The robot's main camera looks out of the front end of a rectangular aluminium tube, and that end has to be closed with a window in it.

The tube is 100 x 90 mm outside with 3 mm walls and 6 mm outer corners. Taking its end as zero, countersunk M3 x 10 screws come through the middle of each 100 mm side, 5 mm back. The camera's lens is 46 mm across, on the tube's centre line, and stops 4 mm behind the end. The window is a glass disc, 60 x 3 mm, glued in.

Inside is clean air at 500 Pa, up to 1.9 kPa while purging, and outside there may be combustible vapour, so the joint must take sealant. The front should add no more than 6 mm to the tube, because the camera tilts close over its support. We build one a year.

To close a tube, seal it and take screws from the side, the end needs a plate with a plug behind it. Both are milled from one block of 6061-T6, on both sides; the screw holes follow in a jig.

The plate matches the tube, 100 x 90 with 6 mm corners, and adds 4 mm. The plug is 93.2 x 83.2 and 10 long. That leaves 0.4 mm all round for sealant and for the tube's own error.

Inside, the plug is hollowed to a rim 7.6 mm thick at the two screws, enough for their M3 threads. The hollow stops 2 mm behind the plate, which keeps it clear of the lens.

The opening is 50 mm, so the 46 mm lens sees past its edge. In front of it, a recess of 60.4 x 3 takes the glass flush. Its ledge is 5 mm wide for the glue. At 1.9 kPa the air pushes on the glass with under 4 N.

The part in CadQuery (millimetres):

```python
"""Case front."""

import cadquery as cq

TUBE_WALL = 3
CASE_WIDTH = 100
CASE_HEIGHT = 90

inset = TUBE_WALL + 0.4

plate = (
    cq.Workplane("XY")
    .rect(CASE_WIDTH, CASE_HEIGHT)
    .extrude(4)
    .edges("|Z")
    .fillet(6)
)
plug = (
    cq.Workplane("XY")
    .rect(CASE_WIDTH - 2 * inset, CASE_HEIGHT - 2 * inset)
    .extrude(-10)
    .edges("|Z")
    .fillet(3)
)
pocket = (
    cq.Workplane("XY", origin=(0, 0, -10))
    .rect(CASE_WIDTH - 20, CASE_HEIGHT - 22)
    .extrude(8)
    .edges("|Z")
    .fillet(8)
)

# M3 through both long walls; a tapped hole stands at its major diameter
tapped = (
    cq.Workplane("XZ", origin=(0, 0, -5))
    .circle(3 / 2)
    .extrude(CASE_HEIGHT / 2, both=True)
)

end = plate.union(plug).cut(pocket).cut(tapped)

# window
end = end.faces(">Z").workplane(origin=(0, 0, 4)).cboreHole(50, 60.4, 3)

result = end
```
